Front half of a child's hand remote, 200,000 a year. Datum: lamp axis, z up from the remote's back, aerial toward +y.

It meets the rear half at z 20 on a shared outline of 100×73 mm plus an aerial stub to y 44.5. The rear's lip stands 1.5 mm above that seam. Four 2.2 mm screws come from behind at (±18, 22.7) and (±37, -29), into seats at z 16. The board's top is at z 18.7, screwed at (±9.5, -4.3) and (±38.5, -4.5).

Sticks pivot at (±28.5, 9.3), z 26, and tilt 25°. Their caps are domes of 11.5 mm radius with 8.6 mm knobs, and must not come off. Eight 8 mm buttons stand at (±9.5, 16.4), (±9.5, 3.7), (±17.8, -8.8) and (±32, -11.7). A 4.2 mm square slider moves 4 mm along x at (0, -10.7). The lamp is 3 mm.

Every control passes through this face, so its openings and guides belong in one piece: an ABS injection moulding, parted flat at the seam. The wall is 1.5 mm, thickening to 1.9 at the rim, where a rebate takes the rear's lip.

The face lies at z 33. Round each stick a ring rises 2.8 mm, hollow inside to clear the dome. Its opening is 18.6 mm square with 7 mm corners. The knob meets that edge just past 25 degrees on one axis, so the opening is also the stick's gate. The 23 mm dome can't pass it, which keeps the cap on.

Each button slides in a guide 4 mm deep, about 8.4 mm wide, so it doesn't tip. Bosses hang from the face to the board and to the rear's screw seats. The board is thus set from the same face as the buttons.

CAD program (CadQuery, mm):

```python
"""Remote front."""

import math
import cadquery as cq

DRAFT = 0.6                      # degrees, on injection mouldings
PLAY = 0.2                       # between mouldings that slide into each other
LAMP_D = 3
ST22 = (2.2, 4.2, 1.8, 1.7, 2.5)
GRIP_OUTLINE = [(0, 29.7), (12, 29.5), (24, 28.7), (35, 26.3), (41.2, 22.2), (45.5, 15), (48.6, 4), (50, -10), (49.8, -22), (47.5, -33),
                (42.5, -40.4), (35.5, -43.2), (29, -41), (24.7, -35.4), (20.6, -29.4), (14.5, -24.8), (7.5, -23), (0, -22.5)]
SEAM_Z, FACE_Z = 20, 33
SHELL_WALL, SHELL_RIM, LIP_H = 1.5, 1.9, 1.5
FRONT_ROUND = 7
STUB = [(5.6, 24), (5.6, 37.2), (2.9, 38.7), (2.9, 41.6)]    # radius, y; a ball closes it
STUB_HEX = 5.4                                               # to the corners of its six facets
STICKS = [(-28.5, 9.3), (28.5, 9.3)]
RING = [(15, -3), (14.4, 0), (13.2, 2.8), (12, 2.8), (11.2, 2)]             # radius, height over the face
STICK_WINDOW, STICK_WINDOW_R = 18.6, 7                       # the gate: 25 deg on one axis, 21 deg on both at once
BUTTONS = [(s * x, y) for x, y in ((9.5, 16.4), (9.5, 3.7), (17.8, -8.8), (32, -11.7)) for s in (-1, 1)]
BUTTON_D = 8
BUTTON_GUIDE = 4
SLIDER_Y = -10.7
SLIDER_WINDOW = (9, 4.6)
PCB_Z = 17.5
PCB_T = 1.2
PCB_SCREWS = [(s * x, y) for x, y in ((9.5, -4.3), (38.5, -4.5)) for s in (-1, 1)]
SHELL_SCREWS = [(s * x, y) for x, y in ((18, 22.7), (37, -29)) for s in (-1, 1)]
SHELL_SCREW_SEAT = 14.5


def slope(degrees):
    return math.tan(math.radians(degrees))


def both_sides(half):
    """A closed outline from its +x half, which starts and ends on the centre line."""
    return [*half, *[(-x, y) for x, y in half[-2:0:-1]]]


def cone(x, y, z0, z1, d, draft=DRAFT):
    """A round boss or core pin, d across at z0, that narrows toward z1."""
    height = abs(z1 - z0)
    direction = cq.Vector(0, 0, 1 if z1 > z0 else -1)
    return cq.Workplane(obj=cq.Solid.makeCone(d / 2, d / 2 - height * slope(draft), height, cq.Vector(x, y, z0), direction))


def turned(profile, x=0, y=0, z=0):
    """A solid of revolution about the upright through x, y, from (radius, height over z)."""
    return (
        cq.Workplane("XZ")
        .polyline([(0, profile[0][1]), *profile, (0, profile[-1][1])])
        .close()
        .revolve(360, (0, 0, 0), (0, 1, 0))
        .translate((x, y, z))
    )


def grip_points():
    """Points round the remote's outline, each with its inward direction."""
    curve = cq.Edge.makeSpline([cq.Vector(x, y, 0) for x, y in both_sides(GRIP_OUTLINE)], periodic=True)
    return [(curve.positionAt(k / 64), curve.tangentAt(k / 64).cross(cq.Vector(0, 0, 1))) for k in range(64)]


def grip_loft(rows):
    """A solid through the outline, set in by so much at each height: rows of (inset, z)."""
    points = grip_points()
    wires = []
    for inset, z in rows:
        ring = [p + inward * inset + cq.Vector(0, 0, z) for p, inward in points]
        wires.append(cq.Wire.assembleEdges([cq.Edge.makeSpline(ring, periodic=True, parameters=list(range(65)))]))
    return cq.Workplane(obj=cq.Solid.makeLoft(wires))


def shell_rows(end, roll, rim=0):
    """From the seam to the flat face at end, over a rounded shoulder."""
    angles = [math.radians(a) for a in (0, 14, 28, 42, 56, 70, 84)]
    lean = 0.5
    return [(rim + lean * math.sin(a) + (roll - rim - lean) * (1 - math.cos(a)) / (1 - math.cos(angles[-1])), SEAM_Z + (end - SEAM_Z) * math.sin(a) / math.sin(angles[-1])) for a in angles]


def stub(wall=0):
    """The aerial stub, or the room in it."""
    tip_r, tip_y = STUB[-1][0] - wall, STUB[-1][1]
    side = [(r - wall, y - wall * (k in (0, 1, 2))) for k, (r, y) in enumerate(STUB)]
    facets = (
        cq.Workplane("XZ", origin=(0, 0, SEAM_Z))
        .polygon(6, 2 * (STUB_HEX - wall / math.cos(math.pi / 6)))
        .extrude(-tip_y - 2 * tip_r)
    )
    return (
        cq.Workplane("XY", origin=(0, 0, SEAM_Z))
        .polyline([(0, tip_y + tip_r), (0, side[0][1]), *side])
        .threePointArc((tip_r * math.sqrt(0.5), tip_y + tip_r * math.sqrt(0.5)), (0, tip_y + tip_r))
        .close()
        .revolve(360, (0, 0, 0), (0, 1, 0))
        .intersect(facets)
    )


ceiling, pilot = FACE_Z - SHELL_WALL, ST22[3]

above_seam = cq.Workplane("XY", origin=(0, 0, SEAM_Z)).box(120, 120, 40, centered=(True, True, False))
part = grip_loft(shell_rows(FACE_Z, FRONT_ROUND)).union(stub().intersect(above_seam))
for x, y in STICKS:
    part = part.union(turned(RING, x, y, FACE_Z))

room = grip_loft([(SHELL_RIM - 0.1, SEAM_Z - 2.5), *shell_rows(ceiling, FRONT_ROUND + 0.3, SHELL_RIM)])
for x, y in STICKS:
    room = room.union(turned([(12.9, -4.5), (12.7, -1.4), (11.7, 0.9)], x, y, FACE_Z))
for x, y in BUTTONS:
    room = room.cut(cone(x, y, FACE_Z, FACE_Z - BUTTON_GUIDE, BUTTON_D + 2.6))
part = part.cut(room)
part = part.cut(grip_loft([(0.95, SEAM_Z - 1), (0.98, SEAM_Z + LIP_H + PLAY)]))      # rebate for the lip
part = part.cut(stub(SHELL_WALL))

# screw bosses
boss_limit = grip_loft([(1, SEAM_Z - 6), *shell_rows(FACE_Z - 0.7, FRONT_ROUND, 1)])
for places, foot, floor in ((PCB_SCREWS, PCB_Z + PCB_T, ceiling), (SHELL_SCREWS, SHELL_SCREW_SEAT + SHELL_WALL, ceiling - 0.5)):
    for x, y in places:
        boss = cone(x, y, FACE_Z, foot, 4.9, 1).intersect(boss_limit).cut(cone(x, y, foot, floor, pilot + 0.05))
        part = part.union(boss)

# stick windows, button holes, lamp hole and slider window
stick_windows = (
    cq.Workplane("XY", origin=(0, 0, FACE_Z))
    .pushPoints(STICKS)
    .rect(STICK_WINDOW, STICK_WINDOW)
    .extrude(4)
    .edges("|Z")
    .fillet(STICK_WINDOW_R)
)
part = part.cut(stick_windows)
for x, y in BUTTONS:
    part = part.cut(cone(x, y, FACE_Z - BUTTON_GUIDE, FACE_Z + 0.1, BUTTON_D + 2 * PLAY + 0.1))
lamp_hole = cq.Workplane("XY", origin=(0, 0, ceiling)).circle((LAMP_D + PLAY) / 2).extrude(SHELL_WALL + 0.1)
slider_window = (
    cq.Workplane("XY", origin=(0, SLIDER_Y, ceiling))
    .rect(*SLIDER_WINDOW)
    .extrude(SHELL_WALL + 0.1)
    .edges("|Z")
    .fillet(0.5)
)
part = part.cut(lamp_hole).cut(slider_window)

result = part
```
